A control board's box needs a seal under its lid, against rain and dust. Positions are (x, y) in mm from the box's centre.

- Box: 116 × 82 outside, 2 mm walls. The lid stops 2.1 mm above the rim, on 5.5 mm hexagon standoffs at (±50, ±33).
- Eleven sockets, 8.4 wide, pass through and must be sealed. Nine stand at y = 29, from x = −40 in steps of 10; their lengths along y are 11, 9, 11, 11, 9, 9, 11, 11, 9. Two, 7 long, stand at (22, −30) and (34, −30).
- Cables: 6 mm at (−42, −2) and (−25, −32); 3 mm at (−42, −15) and (−42, −21). Keep them off the lid's edges.
- Components up to the lid: 8 mm round at (−25, −12), 19 at (42, −7), 9 at (9, −33).
- Fuse: 3 × 11 upright at (−33, −10).
- 200 a year.

The gap under the lid is 2.1 mm, so a 3 mm sheet is squeezed by 30%. Closed-cell EPDM foam seals at that squeeze and doesn't soak up water. The sheet covers the whole 116 × 82 mm box, because it has to seal round the sockets as well as on the rim.

It is laser cut, since a shape with 23 openings then needs no cutting die.

- **Sockets:** each window is 0.3 mm a side smaller than its socket, so the foam grips it. Neighbours keep a 2.2 mm web.
- **Cables:** the holes match the cables' diameters, and the foam acts as a grommet.
- **Standoffs:** 6.5 mm holes clear the hexagons' corners, so no foam is trapped beneath the lid's stops.
- **Components and fuse:** openings at their own size let them stand up through the sheet.

CAD program (FreeCAD, mm):

```python
"""Box gasket."""

import math

import FreeCAD as App
import Part
from FreeCAD import Vector

BOARD_HOLES = (100, 66)
BOX = (116, 82, 21.5)
STANDOFF_HEX = 5.5
GASKET_T = 3
GASKET_GRIP = 0.3
PLUGS = {name: (10 * k - 40, 29, poles) for k, (name, poles) in enumerate((
    ("radio", 4), ("left tank", 3), ("left valve", 4), ("left button", 4), ("left pads", 3), ("right pads", 3), ("right button", 4), ("right valve", 4), ("right tank", 3)))}
PLUGS |= {"charger": (22, -30, 2), "sounder": (34, -30, 2)}  # sealed sockets on the board, and their poles
TALL_PARTS, PUMP_FUSE_AT, PUMP_FUSE = {"C1": (-25, -12, 8), "C5": (42, -7, 19), "J13": (9, -33, 9)}, (-33, -10), (11, 3)  # places and sizes on the board
WIRE_D, POWER_CABLE_D = 3, 6  # one core of 1.5 mm2, and two
LEADS = {"battery": (-42, -18, 270), "main switch": (-42, -2, 90), "pump": (-25, -32, 0)}
LEAD_PITCH = 6
PLUG_W = 8.4


def socket_length(poles):
    return 2 * poles + 3


def rounded_block(x, y, width, length, radius):
    block = Part.makeBox(width, length, GASKET_T, Vector(x - width / 2, y - length / 2, 0))
    return block.makeFillet(radius, [e for e in block.Edges if e.BoundBox.ZLength > GASKET_T / 2])


def cylinder(x, y, radius):
    return Part.makeCylinder(radius, GASKET_T, Vector(x, y, 0))


def upright_slot(x, y, length, width):
    r = width / 2
    h = length / 2 - r
    a, b = Vector(x + r, y - h, 0), Vector(x + r, y + h, 0)
    c, d = Vector(x - r, y + h, 0), Vector(x - r, y - h, 0)
    outline = Part.Wire([
        Part.LineSegment(a, b).toShape(),
        Part.Arc(b, Vector(x, y + h + r, 0), c).toShape(),
        Part.LineSegment(c, d).toShape(),
        Part.Arc(d, Vector(x, y - h - r, 0), a).toShape(),
    ])
    return Part.Face(outline).extrude(Vector(0, 0, GASKET_T))


gasket = rounded_block(0, 0, *BOX[:2], 1)

holes = []
for x in (-BOARD_HOLES[0] / 2, BOARD_HOLES[0] / 2):
    for y in (-BOARD_HOLES[1] / 2, BOARD_HOLES[1] / 2):
        holes.append(cylinder(x, y, STANDOFF_HEX / 2 + 0.5))
for x, y, poles in PLUGS.values():
    holes.append(rounded_block(x, y, PLUG_W - 2 * GASKET_GRIP, socket_length(poles) - 2 * GASKET_GRIP, 0.5))
for x, y, d in TALL_PARTS.values():
    holes.append(cylinder(x, y, d / 2))
x, y, angle = LEADS["battery"]
for a in (math.radians(angle), math.radians(angle + 180)):
    holes.append(cylinder(x + LEAD_PITCH / 2 * math.cos(a), y + LEAD_PITCH / 2 * math.sin(a), WIRE_D / 2))
for name in ("main switch", "pump"):
    holes.append(cylinder(*LEADS[name][:2], POWER_CABLE_D / 2))
holes.append(upright_slot(*PUMP_FUSE_AT, *PUMP_FUSE))

result = gasket.cut(holes)
Part.show(result)
```
